- Job: holds a hub motor's stator on the wheel's fixed axle and passes the motor's torque to it.
- Datum: the stator's mid-plane, z = 0, on the axle's centre line; z runs outward from the robot.
- Axle: steel, ground seat, nearly solid inside, 20.05 mm in diameter from z = -2 to 14.5, ending at a 22 mm collar.
- Stator: bore 60 mm, from z = -12 to 12. It must not slide outward.
- In the stator's bore, a terminal block fills z = -12 to -3 beyond radius 24. The leads need that end open.
- The winding's ends stand out past z = 12 from radius 36.
- Load: 12 N m peak, reversing constantly as the robot balances.
- The magnets run 0.5 mm outside the stator, so it must be concentric with the axle.
- Indoors, inside a closed hub. 60 a year.

Concentricity decides the process. Bore and stator seat are turned in 6061 in one chucking, so they share a centre.

The 20 mm bore is pressed on the 20.05 mm axle seat. The 0.05 mm of interference gives about 95 MPa of pressure; with a friction of 0.1 over 16.5 mm of length that holds roughly 100 N m, against 12 needed. No key is wanted, and reversing torque finds no play.

The outside is turned to 59.94 mm. Pressed on the axle it swells by about 0.02 mm, to 59.96 mm, which leaves 0.02 mm all round for adhesive in the stator's bore. A 65 mm lip, 2.5 mm thick, stops the stator at z = 12 and stays 3.5 mm inside the winding.

The body starts at z = -2, not at the stator's end, so it clears the terminal block by 1 mm. Chamfers of 0.5 mm at the stator's entry and at the bore's outer end ease assembly.

The part in CadQuery (millimetres):

```python
"""Stator carrier."""

import cadquery as cq

LEAD_IN = 0.5
CARRIER_FROM, CARRIER_TO, CARRIER_BORE, CARRIER_D, CARRIER_LIP = -2, 14.5, 20, 59.94, 65
STATOR_L = 24


def turned(*outline):
    """The half section of a round piece, as (diameter, z) corners."""
    return cq.Workplane("XZ").polyline([(d / 2, z) for d, z in outline]).close()


carrier = turned(
    (CARRIER_BORE, CARRIER_FROM),
    (CARRIER_D, CARRIER_FROM),
    (CARRIER_D, STATOR_L / 2),
    (CARRIER_LIP, STATOR_L / 2),
    (CARRIER_LIP, CARRIER_TO),
    (CARRIER_BORE, CARRIER_TO),
).revolve(360, (0, 0), (0, 1))

bottom_rim = carrier.faces("<Z").edges(cq.selectors.RadiusNthSelector(-1))
top_bore = carrier.faces(">Z").edges(cq.selectors.RadiusNthSelector(0))
carrier = carrier.newObject(bottom_rim.vals() + top_bore.vals()).chamfer(LEAD_IN)

result = carrier
```
